Design the piece that ties one end of a tow chain to the bow of a brick-built toy. It sits on a single stud, 4.8 mm across and 1.7 mm high, in a course 3.2 mm high; a plate above closes the course and needs a stud of the same size to sit on. The bow's face is 3.9 mm in front of the stud's centre, and neighbouring pieces stand 4.1 mm to either side. The chain's end link, a closed ring of 1.2 mm round wire that is moulded through this piece, must hang freely in front of the face. A tug of 10 N comes from the front and from the chain's side. Forty thousand are needed a year, two for each vehicle.

The plates above and below already stop this piece from lifting, so it only has to pass the tug to the studs. It is a round body 6.6 mm across and 3.2 mm high. A 4.78 mm socket takes the stud below and an open stud on top enters the plate above. Being round, the body can turn a little toward the pull.

The eye is a ring of 1.2 mm wire, 5.8 x 4.2 mm outside, which runs into the body. It reaches 8.3 mm from the stud's centre, so most of its opening, 3.4 x 1.8 mm, lies in front of the bow. The end link has 0.6 mm of play across it. The eye sits high in the body, 0.05 mm below its top face, so it never holds the plate above off.

Acetal gives the thin eye its toughness. The mould parts in the plane of the eye, so it needs no slides.

CAD program (CadQuery, mm):

```python
"""Tow end. Round plate on one stud, with an eye toward -x."""

import cadquery as cq

PLATE = 3.2
STUD_D = 4.8
STUD_H = 1.7
STUD_LEAD = 0.2
STUD_BORE = 3  # open studs
GRIP = 0.02  # interference of stud and socket; brick moulds hold these faces to 0.01
TOP = 1.1
SEAT = PLATE - TOP  # depth of the undrafted stud seat
DRAFT = 0.6
TOW_WIRE = 1.2
TOW_W = 4.2
TOW_END_D = 6.6
TOW_EYE_X = 6.2
TOW_EYE_L = 5.8
TOW_EYE_Z = PLATE - TOW_WIRE / 2 - 0.05


def stud(bore=0):
    boss = cq.Workplane("XY").circle(STUD_D / 2).extrude(STUD_H)
    boss = boss.faces(">Z").edges().chamfer(STUD_LEAD)
    if bore:
        boss = boss.cut(cq.Solid.makeCone(bore / 2, bore / 2 + 0.05, STUD_H))
    return boss


def oval(length):
    """Ring of round wire in the xy plane."""
    radius, straight = (TOW_W - TOW_WIRE) / 2, length - TOW_W
    wire = cq.Workplane("YZ", origin=(straight / 2, 0, 0)).moveTo(radius, 0).circle(TOW_WIRE / 2)
    bend = wire.revolve(180, (0, 0, 0), (0, -1, 0))
    bar = (
        cq.Workplane("YZ", origin=(-straight / 2, 0, 0))
        .moveTo(radius, 0)
        .circle(TOW_WIRE / 2)
        .extrude(straight)
    )
    half = bend.union(bar)
    return half.union(half.rotate((0, 0, 0), (0, 0, 1), 180))


eye, boss = oval(TOW_EYE_L), stud(STUD_BORE)
result = (
    cq.Workplane("XY")
    .circle(TOW_END_D / 2)
    .extrude(PLATE, taper=-DRAFT)
    .union(eye.translate(((TOW_EYE_L - TOW_W) / 2 - TOW_EYE_X, 0, TOW_EYE_Z)))
    .cut(cq.Workplane("XY").circle((STUD_D - GRIP) / 2).extrude(SEAT))
    .union(boss.translate((0, 0, PLATE)))
)
```
